In a robot's wrist, an 8 mm shaft carries a pinion at its front and a mitre gear at its rear. This part holds the shaft's two bearings in the aluminium wrist. Distances count inward from the mouth of the bore.

1. Bore Ø28, with a shoulder at 44.5 mm.
2. The mitre mesh is set by a 20 × 28 shim ring at that shoulder, 0.3 to 0.7 mm thick and nominally 0.5. The whole shaft unit must come out to change it.
3. Bearings: two 608, 8 × 22 × 7, as far apart as possible. The front one locates the shaft.
4. The pinion's teeth are centred 6.5 mm outside the mouth and push with up to 100 N.
5. An M5 set screw in the wrist, at 22 mm, holds the part.
6. 6,000 rpm in grease. 400 a year.

The shaft has to come out with its bearings and go back over another shim, so the bearings sit in a removable sleeve instead of in the wrist. C45 holds their seats better than aluminium and turns easily.

The sleeve is 44 mm long, flush with the mouth over a 0.5 mm shim, and Ø27.96, so it slides in by hand. A seat at each end puts the bearing centres 37 mm apart, which steadies the overhung pinion. A Ø19 bore between them forms both shoulders.

The front seat is 21.985 mm and grips its bearing, which locates the shaft. The rear one is 22.00 mm, so that bearing slides in by hand. Shoulder and shim leave it no room to shift, but it needs none: a shaft 20 K warmer than the sleeve grows 0.01 mm more over the 37 mm, and the bearing's end play of some hundredths takes that up. The wall over the bearings is 3 mm.

A milled flat, 0.5 mm deep and 8 mm long, takes the set screw. It stops the sleeve from turning, and a burr there can't jam it in the bore.

The part in CadQuery (millimetres):

```python
"""Bearing sleeve. z runs outward along the shaft: the rear end is at z = 22, and the mouth of the wrist's bore at z = 66."""

import cadquery as cq

PLAY = 0.04  # on the diameter of a spigot that locates
RING_GRIP = 0.03
FLAT = 0.5  # depth of a set screw's flat
J6_GEAR_X = 68
SHAFT_BEARING = (8, 22, 7)
MITRE_BACK = 22
SLEEVE_D = 28

SLEEVE_SCREW_X = 44
GEAR_FLOOR = J6_GEAR_X - 2

_, BEARING_D, BEARING_W = SHAFT_BEARING
BORE_D = 19
CHAMFER = 0.3

# The sleeve, with a bearing seat in each end
sleeve = (
    cq.Workplane("XY", origin=(0, 0, MITRE_BACK))
    .circle((SLEEVE_D - PLAY) / 2)
    .circle(BORE_D / 2)
    .extrude(GEAR_FLOOR - MITRE_BACK)
    .faces("<Z").workplane().hole(BEARING_D, BEARING_W)
    .faces(">Z").workplane().hole(BEARING_D - RING_GRIP / 2, BEARING_W)
)

# Free edges are chamfered: both ends, then the shoulders of the bore
sleeve = (
    sleeve.faces("<Z or >Z").edges().chamfer(CHAMFER)
    .edges(cq.selectors.RadiusNthSelector(0)).chamfer(CHAMFER)
)

# The flat on +x that a set screw bears on
flat = (
    cq.Workplane("XY")
    .box(1 + FLAT, 2 * SLEEVE_D, 8, centered=(False, True, True))
    .translate((SLEEVE_D / 2 - FLAT, 0, SLEEVE_SCREW_X))
)

result = sleeve.cut(flat)
```
